Removable side posts keep long tiles in place on a tile-carrying machine. A layer pulls a post out of its socket several times a day, often with wet gloves, and needs something to take hold of at its top.

The post is steel tube, 28.6 mm outside. Its upper end has been reamed to 24.0 mm for a depth of 27 mm, and a 4 mm cross hole goes through both walls 12 mm below the end. Your part fits there. Count on a pull of 200 N, some twisting, and the post being dropped on concrete. It must not rust or work loose.

There are two posts to a machine, so 80 grips a year. The spare post is stowed by sliding it, grip first, through two spring clips that fit the tube, so the grip may be no thicker than the tube.

A wet, dropped handle wants a material that neither rusts nor chips easily. Acetal does that, and at 80 a year it is turned from rod.

The lower 25 mm is a plug of 24.08 mm, a light press in the reamed 24.0 mm tube, with a tapered lead to start it. It stops 2 mm short of the seat's floor, so the grip's shoulder and not its tip meets the tube. A 4 mm hole, 12 mm below that shoulder, lines up with the tube's own. A spring pin through both takes the pull and the twist, so the press fit only has to stop rattle.

Above the tube stands a grip 77 mm long. Its top 10 mm is a head of 28 mm with rounded edges. Below the head it is turned to a waist of 20 mm, which widens to 28 mm again in the last 10 mm above the tube, so that the clips ride up it on to the tube and don't catch on the tube's end.

A plain grip does not give a wet glove enough hold. With friction of about 0.2 on smooth acetal, a pull of 200 N takes a squeeze of 200 / (2 x 0.2) = 500 N, about all that a strong hand can give, and a plain grip has no head to stop the hand from sliding off. The head gives the fingers a 4 mm lip to pull on, and at 28 mm it still passes the clips.

CAD program (build123d, mm):

```python
"""Post grip. The plug's lower end lies on z = 0, and the tube's end meets the shoulder at z = 25."""

from build123d import *

INCH = 25.4
PY = (0, 1, 0)
SLAB = 12.7
CLEAR = {3: 3.4, 4: 4.5, 5: 5.5, 6: 6.6, 8: 9, 10: 11, 12: 13.5}
TAPER_BORE = 60
TAPER_D = 95
TAPER_W = 23
CONE_SEAT, CUP_SEAT = TAPER_BORE - 0.02, TAPER_D - 0.02
SEAL_BORE, SEAL_W = 70, 10
HOUSING_D, HOUSING_BORE, HOUSING_L, HOUSING_Z = 4.25 * INCH, 3.5 * INCH, 150, 116
DUST_RING_H = 8
SPINDLE_Z = HOUSING_Z - 15
SPINDLE_BORE = 1.75 * INCH
POST_Z = 281
MAST_TOP = 2170
POST_RING_H = 25
RAIL = 2.5 * INCH
RAIL_WALL = 4.76
RAIL_SLOT = 18
HUB_TOP = 2252
BUSH_D = 126.7
BUSH_BORE = 114.8
TOP_BUSH_SEAT = 30
TOP_BUSH_Z = MAST_TOP - TOP_BUSH_SEAT
SHEAVE_D = 72
SHEAVE_W = 14
BALL_BORE = 12
BALL_D = 28
BALL_W = 8
SPACER_L = 11.6
TRACK_WHEEL_D = 52.5
TRACK_BEARING_Y = 13
SLIT_GUIDE_L = 18
DRAG_BARREL_D, DRAG_BARREL_L, DRAG_BORE, DRAG_SEAT = 16, 46, 10, 8
DRAG_SPRING = dict(wire=1, outer=9, active_coils=10, free_length=37, fitted_length=24.5)
RAIL_INSIDE = RAIL - 2 * RAIL_WALL
DRAG_PLUNGER_L = round(RAIL_INSIDE - DRAG_SEAT - DRAG_SPRING["fitted_length"], 2)
STAND_TOP = 608
GRIP_D, GRIP_L, GRIP_SEAT, GRIP_PIN, GRIP_PIN_DROP = 28, 77, (24, 27), 4, 12
GRIP_WAIST, GRIP_HEAD = 20, 10  # the fingers pull on the head's lip, which still passes the spare post's clips
TILE_T = 10
CUP_Z = STAND_TOP + TILE_T
CUP_H = 18
ARM = 2.375 * INCH
ARM_WALL = 2.5
ARM_Z0 = 656
ARM_TOP = ARM_Z0 + ARM
FRICTION_T = 1
STEM_D = 20
STEM_FOOT, STEM_SHOULDER = ARM_Z0 - 0.6 - CUP_Z - CUP_H, ARM_TOP - ARM_WALL - CUP_Z - CUP_H
HUB_GAP = ARM + 2 * FRICTION_T
MANIFOLD_D = 2.75 * INCH
MANIFOLD_NECK = 36
MANIFOLD_TOP = 766
ROD_BUSH_L = 36
BOSS_L = 36
TURNED = {
    "housing": ([(HOUSING_D, 0), (HOUSING_D, HOUSING_L)],
                [(TAPER_D + 2, 0), (CUP_SEAT, 1), (CUP_SEAT, TAPER_W), (HOUSING_BORE, TAPER_W), (HOUSING_BORE, HOUSING_L - TAPER_W - SEAL_W),
                 (CUP_SEAT, HOUSING_L - TAPER_W - SEAL_W), (CUP_SEAT, HOUSING_L - 1), (TAPER_D + 2, HOUSING_L)]),
    "spindle": ([(52, 0), (55, 1.5), (55, 19), (58, 19), (CONE_SEAT, 20), (CONE_SEAT, 38), (59, 39), (59, 130), (CONE_SEAT, 132), (CONE_SEAT, 155), (SEAL_BORE - 2, 155),
                 (SEAL_BORE, 157), (SEAL_BORE, 174), (88, 174), (88, POST_Z - SPINDLE_Z), (80.4, POST_Z - SPINDLE_Z), (80.4, 213), (76.4, 215)],
                [(SPINDLE_BORE + 4, 0), (SPINDLE_BORE, 2), (SPINDLE_BORE, 215)]),
    "dust ring": ([(105, 0), (105, DUST_RING_H - 1), (103, DUST_RING_H)], [(SEAL_BORE - 0.08, 0), (SEAL_BORE - 0.08, DUST_RING_H - 0.5), (SEAL_BORE + 0.9, DUST_RING_H)]),
    "post ring": ([(106, 0), (107.8, 0.9), (107.8, POST_RING_H - 3), (104, POST_RING_H)], [(90.6, 0), (89.2, 0.7), (89.2, POST_RING_H - 0.7), (90.6, POST_RING_H)]),
    "top bush": ([(BUSH_D, 0), (BUSH_D, HUB_TOP - TOP_BUSH_Z - 1), (BUSH_D - 2, HUB_TOP - TOP_BUSH_Z)],
                 [(BUSH_BORE + 2, 0), (BUSH_BORE, 1), (BUSH_BORE, TOP_BUSH_SEAT), (104, TOP_BUSH_SEAT), (104, HUB_TOP - TOP_BUSH_Z)]),
    "neck bush": ([(132, 0), (133, 0.5), (133, 10), (BUSH_D, 10), (BUSH_D, 35), (BUSH_D - 2, 36)], [(BUSH_BORE + 3, 0), (BUSH_BORE, 1.5), (BUSH_BORE, 35), (BUSH_BORE + 2, 36)]),
    "sheave": ([(SHEAVE_D - 1, 0), (SHEAVE_D, 0.5), (SHEAVE_D, SHEAVE_W - 0.5), (SHEAVE_D - 1, SHEAVE_W)],
               [(24, 0), (24, 3), (BALL_D - 0.05, 3), (BALL_D - 0.05, SHEAVE_W - 0.5), (BALL_D + 1, SHEAVE_W)]),
    "track wheel": ([(TRACK_WHEEL_D - 2, 0), (TRACK_WHEEL_D, 1), (TRACK_WHEEL_D, SHEAVE_W - 1), (TRACK_WHEEL_D - 2, SHEAVE_W)],
                    [(24, 0), (24, 3), (BALL_D - 0.05, 3), (BALL_D - 0.05, SHEAVE_W - 0.5), (BALL_D + 1, SHEAVE_W)]),
    "sheave spacer": ([(15.5, 0), (15.5, SPACER_L), (BALL_BORE, SPACER_L), (BALL_BORE, SPACER_L + 3.3), (BALL_BORE - 0.8, SPACER_L + 3.7)], [(8.5, 0), (8.5, SPACER_L + 3.7)]),
    "slit guide": ([(RAIL_SLOT - 2, 0), (RAIL_SLOT - 1, 0.5), (RAIL_SLOT - 1, SLIT_GUIDE_L)], [(CLEAR[5], 0), (CLEAR[5], SLIT_GUIDE_L)]),
    "drag barrel": ([(DRAG_BARREL_D - 2, 0), (DRAG_BARREL_D - 0.2, 0.9), (DRAG_BARREL_D - 0.2, DRAG_BARREL_L - 0.5), (DRAG_BARREL_D - 1.2, DRAG_BARREL_L)], []),
    "drag plunger": ([(DRAG_BORE - 1.2, 0), (DRAG_BORE - 0.2, 0.5), (DRAG_BORE - 0.2, DRAG_PLUNGER_L - 0.5), (DRAG_BORE - 1.2, DRAG_PLUNGER_L)], []),
    "wheel spacer": ([(15.5, 0), (15.5, TRACK_BEARING_Y - SLAB / 2)], [(12.3, 0), (12.3, TRACK_BEARING_Y - SLAB / 2)]),
    "wheel axle": ([(BALL_BORE - 1, 0), (BALL_BORE, 0.5), (BALL_BORE, 2 * (TRACK_BEARING_Y + BALL_W) - 0.7), (BALL_BORE - 1, 2 * (TRACK_BEARING_Y + BALL_W) - 0.2)], []),
    "handwheel boss": ([(28, 0), (28, BOSS_L - 1), (26, BOSS_L)], [(10.8, 0), (9.7, 0.55), (9.7, BOSS_L)]),
    "rod bush": ([(17.5, 0), (18.5, 0.5), (18.5, ROD_BUSH_L)], [(10.8, 0), (9.7, 0.55), (9.7, 14), (8.5, 14.4), (8.5, ROD_BUSH_L - 18), (10, ROD_BUSH_L - 18), (10, ROD_BUSH_L)]),
    "manifold": ([(MANIFOLD_D - 2.5, 0), (MANIFOLD_D - 0.5, 1), (MANIFOLD_D - 0.5, HUB_GAP - 2), (MANIFOLD_D - 4.5, HUB_GAP), (MANIFOLD_NECK, HUB_GAP),
                  (MANIFOLD_NECK, MANIFOLD_TOP - ARM_Z0), (MANIFOLD_NECK - 2, MANIFOLD_TOP - ARM_Z0 + 1)], []),
    "cup stem": ([(30, 0), (31, 0.5), (31, STEM_FOOT), (STEM_D, STEM_FOOT), (STEM_D, STEM_SHOULDER), (10, STEM_SHOULDER), (10, 107), (8, 108)], []),
    "post grip": ([(23, 0), (GRIP_SEAT[0] + 0.08, 1.5), (GRIP_SEAT[0] + 0.08, 25), (GRIP_D, 25), (GRIP_D, 27), (GRIP_WAIST, 35),
                   (GRIP_WAIST, 25 + GRIP_L - GRIP_HEAD), (GRIP_D, 25 + GRIP_L - GRIP_HEAD), (GRIP_D, 25 + GRIP_L)], []),
}


def outline(*corners):
    """A polygon through (x, y) or (x, y, radius)."""
    with BuildSketch() as shape:
        with BuildLine():
            Polyline(*[c[:2] for c in corners], close=True)
        make_face()
        for x, y, radius in (c for c in corners if len(c) > 2):
            fillet(shape.vertices().sort_by_distance((x, y, 0))[0], radius)
    face = shape.face()
    return Sketch([face if face.normal_at().Z > 0 else -face])


def half_section(outside, inside=()):
    """The half section of a round piece, from (diameter, z) lists, for a revolve about z."""
    inside = inside or [(0, outside[0][1]), (0, outside[-1][1])]
    return Plane.XZ * outline(*[(d / 2, z) for d, z in [*outside, *inside[::-1]]])


def rod(d, start, way, length, mode=Mode.ADD):
    with Locations(Location(Plane(start, z_dir=way))):
        Cylinder(d / 2, length, align=(Align.CENTER, Align.CENTER, Align.MIN), mode=mode)


def hole(d, start, way, depth):
    rod(d, start, way, depth, Mode.SUBTRACT)


with BuildPart() as grip:
    revolve(half_section(*TURNED["post grip"]), Axis.Z)
    fillet(grip.edges().filter_by(GeomType.CIRCLE).sort_by(Axis.Z)[-3:], 1.5)  # both edges of the head, and its root
    hole(GRIP_PIN, (0, -GRIP_D / 2, 25 - GRIP_PIN_DROP), PY, GRIP_D)

result = grip.part
```
